- Sets where the carriage of an air slide comes to rest, adjustable by the user from outside.
- It sits in an M10 × 1 thread through a 16 mm aluminium end plate. Datum: the plate's inner face, where the part's tip lies at full stroke.
- The tip must move inward by 4 mm and stay locked by a nut 4 mm thick on the plate's outer face.
- A soft pad is bonded to the tip: head 7 mm across and 1 mm thick, stem 4.2 mm across and 3 mm long.
- The user turns it with a 5 mm hexagon key.
- Steady load 141 N along the axis, after an absorber has taken the speed out.
- It may stand out 25 mm beyond the plate.
- Dry workshop air; 6,000 a year.

The length adds up from the brief: 16 mm of plate, 4 mm of nut, 4 mm of adjustment and 1 mm to spare make 25 mm. The thread runs the whole way, so the nut can lock at any setting.

It is turned and threaded from C45 bar, then toughened and nickel plated. The key's socket is broached 4 mm deep. A 5 mm pilot hole goes on to 5.5 mm and gives the broach's chips somewhere to lie.

The tip has a 4 mm hole, 3.5 mm deep. The pad's stem is a light press in it, and the extra 0.5 mm keeps the stem off the floor, so the head rests on the bolt's face. After the 0.8 mm chamfer that face is still 8.4 mm across, wider than the 7 mm head it supports. The same chamfer at both ends starts the thread.

CAD program (CadQuery, mm):

```python
"""Stop bolt."""

import math

import cadquery as cq

M10F = (10, 1)
stop_l = 25
stop_key = 5
stop_chamfer = 0.8
socket_deep, socket_pilot, socket_drill = 4, 5, 5.5
stem_d = 4
stem_drill = 3.5


def socket(key, depth):
    """A hexagon socket from z = 0 down."""
    return cq.Workplane("XY").polygon(6, key / math.cos(math.pi / 6)).extrude(-depth)


result = (
    cq.Workplane("XY")
    .circle(M10F[0] / 2)
    .extrude(stop_l)
    .edges("%CIRCLE")
    .chamfer(stop_chamfer)
    .faces("<Z")
    .workplane()
    .hole(stem_d, stem_drill)
    .cut(socket(stop_key, socket_deep).translate((0, 0, stop_l)))
    .faces(">Z")
    .workplane()
    .hole(socket_pilot, socket_drill)  # pilot and chip room for the broach
)
```
